Two lockers for small computers in a road case each need a door; that is 300 a year. Zero is the hinge pin, upright at the left. The hinge is 6 mm thick over its knuckles, and its leaf, behind the door, has four 4.2 mm holes at 75 pitch, 17.5 mm from the pin. A fixed panel's face stands 3 mm to the left of the pin, its front edge level with the pin, and the case's edge profile is 156 mm to the right. The smaller opening is 282 mm high. In front, a removable cover comes to 26 mm from the pin. A slam latch with a body of 55.4 x 31.4, its corners rounded to 5 mm, must sit with its centre 97 mm from the pin and 37 mm below the opening's top. The door has to open at least 90 degrees and take a hand's pull.

A small door with a hand's pull on it needs little strength, so 9 mm birch plywood is enough, and it stays well behind the cover. It is routed and painted black.

At 149 x 279 it leaves 5 mm to the edge profile and at least 3 mm in the height. Its hinge edge starts 2 mm from the pin. The outer face lies 12 mm in front of the pin, so the edge clears the fixed panel up to at least 90 + atan(2/12), about 99 degrees.

The latch opening is 56 x 32 with 5 mm corners for the cutter, 0.3 mm clear of the body all round. Four 4.2 mm holes, 15.5 mm from the edge, take rivets through the hinge leaf. The outer edges are rounded to 2 mm for the hand.

The model, in FreeCAD:

```python
"""Door. Zero is the middle of its rear face, with x to the right, y up and z to the front.

The hinge pin is at x = -76.5, z = -3, and the opening's top at y = 140.5.
"""

import FreeCAD as App
import Part
from FreeCAD import Vector

PLY = 9
CORNER = 5  # the router's inside corners
EASE = 2  # rounded edges
RIVET_HOLE = 4.2
LEAF_LINE = 17.5
DOOR_W = 149
DOOR_H = 279
DOOR_GAP = 2
DOOR_HINGE_PITCH = 75
SLAM = (56, 32)
SLAM_X = 97
SLAM_DROP = 37

DOOR_X = DOOR_GAP + DOOR_W / 2
SLAM_AT = (SLAM_X - DOOR_X, DOOR_H / 2 + 1 - SLAM_DROP)

slam_opening = Part.makeBox(
    SLAM[0],
    SLAM[1],
    PLY,
    Vector(SLAM_AT[0] - SLAM[0] / 2, SLAM_AT[1] - SLAM[1] / 2, 0),
)
upright_edges = [e for e in slam_opening.Edges if e.BoundBox.ZLength > PLY / 2]
slam_opening = slam_opening.makeFillet(CORNER, upright_edges)

door = Part.makeBox(DOOR_W, DOOR_H, PLY, Vector(-DOOR_W / 2, -DOOR_H / 2, 0))
door = door.cut(slam_opening)
front_edges = [e for e in door.Edges if e.BoundBox.ZMin > PLY / 2]
door = door.makeFillet(EASE, front_edges)

rivet_holes = [
    Part.makeCylinder(
        RIVET_HOLE / 2,
        PLY,
        Vector(LEAF_LINE - DOOR_X, (i - 1.5) * DOOR_HINGE_PITCH, 0),
    )
    for i in range(4)
]
door = door.cut(rivet_holes)

result = door
Part.show(result)
```
